A small drone turns each rotor through one gear pair, and this is the large wheel, 400,000 a year, running dry of oil at up to 7,300 rpm with 12 mN m. Measured down from the underside of a bronze bush (2 mm bore, 4 mm outside), the nylon pinion spans 0.2 to 3.2 mm; it has 11 teeth of module 0.3, 20 degrees, shifted by +0.4, its axis is 11.1 mm away, and the ratio is 63 to 11. The wheel sits on the knurled foot of a 1.97 mm steel shaft that ends 3.7 mm down, must pass 1 N of rotor lift up into the bush with 0.2 mm of end play, and has a cover round it of 10.7 mm inner radius, 4.4 mm deep.

Sixty-three teeth of module 0.3, shifted by -0.4, fit the 11.1 mm centres and come out 19.2 mm across the tips. At this number I mould the wheel in acetal, which runs on nylon and bronze without grease. Its teeth are thinned by 0.1 mm for backlash, so a small error in the centres does not jam the mesh.

The tooth force is 12 / 9.45 = 1.3 N. On a 2 mm face that bends the root with about 1.3 / (2 x 0.3 x 0.3) = 7 MPa, which is low for acetal.

A 4 mm hub, 3.5 mm long, grips the knurl with a 1.93 mm bore. Its upper face matches the bush and carries the lift at about 0.15 MPa. Between hub and rim the web is 0.9 mm thick, close to the rim's own 1 mm, so the wheel cools evenly. Six holes of 3.2 mm pierce the web.

The part in CadQuery (millimetres):

```python
"""Main gear, its axis on z; the brief's depths count down from the bush's underside at z = SEAT_Z."""

import math
import cadquery as cq

DRAFT = 1
MODULE = 0.3
GEAR_TEETH = 63
SHIFT = 0.4
GEAR_THINNING = 0.1
PRESS = 0.04
SEAT_Z = -7.8  # underside of the bush
SHAFT_D = 1.97
SHAFT_FOOT = -11.5
END_PLAY = 0.2
GEAR_Z, GEAR_FACE, GEAR_WEB_D, GEAR_HUB_D = -10.5, 2, 15.6, 4
GEAR_HOLES, GEAR_HOLE_D, GEAR_HOLE_CIRCLE = 6, 3.2, 10.4


def tan(angle):
    return math.tan(math.radians(angle))


def peg(root, tip, d, draft=DRAFT):
    """A drafted boss or core pin along z, d across at its tip."""
    height = abs(tip - root)
    return cq.Solid.makeCone(
        d / 2 + height * tan(draft), d / 2, height, cq.Vector(0, 0, root), cq.Vector(0, 0, tip - root)
    )


def gear_outline(teeth, shift, thinning, z):
    """Involute teeth of 20 degrees, one of them on +x; each flank is an arc through three points of the involute."""
    pitch = MODULE * teeth / 2
    base, root, tip = pitch * math.cos(math.radians(20)), pitch - MODULE * (1.35 - shift), pitch + MODULE * (0.9 + shift)
    middle = (root + tip) / 2

    def roll(r):
        return math.tan(math.acos(base / r)) - math.acos(base / r)

    half = (MODULE * (math.pi / 2 + 2 * shift * tan(20)) - thinning) / (2 * pitch) + roll(pitch)

    def spot(k, side, r):
        angle = 2 * math.pi * k / teeth + side * (half - roll(r))
        return r * math.cos(angle), r * math.sin(angle)

    outline = cq.Workplane("XY", origin=(0, 0, z)).moveTo(*spot(0, -1, root))
    for k in range(teeth):
        if k > 0:
            outline = outline.lineTo(*spot(k, -1, root))
        outline = (
            outline.threePointArc(spot(k, -1, middle), spot(k, -1, tip))
            .lineTo(*spot(k, 1, tip))
            .threePointArc(spot(k, 1, middle), spot(k, 1, root))
        )
    return outline.close()


gear = gear_outline(GEAR_TEETH, -SHIFT, GEAR_THINNING, GEAR_Z).extrude(GEAR_FACE)
for z, way in ((GEAR_Z, 1), (GEAR_Z + GEAR_FACE, -1)):
    gear = gear.cut(cq.Workplane(obj=peg(z - way, z + way * 0.55, GEAR_WEB_D, 10)))
for z in (SHAFT_FOOT, SEAT_Z - END_PLAY):
    gear = gear.union(cq.Workplane(obj=peg(GEAR_Z + GEAR_FACE / 2, z, GEAR_HUB_D)))
gear = (
    gear.polarArray(GEAR_HOLE_CIRCLE / 2, 0, 360, GEAR_HOLES)
    .circle(GEAR_HOLE_D / 2)
    .cutThruAll()
    .pushPoints([(0, 0)])
    .circle((SHAFT_D - PRESS) / 2)
    .cutThruAll()
)

result = gear
```
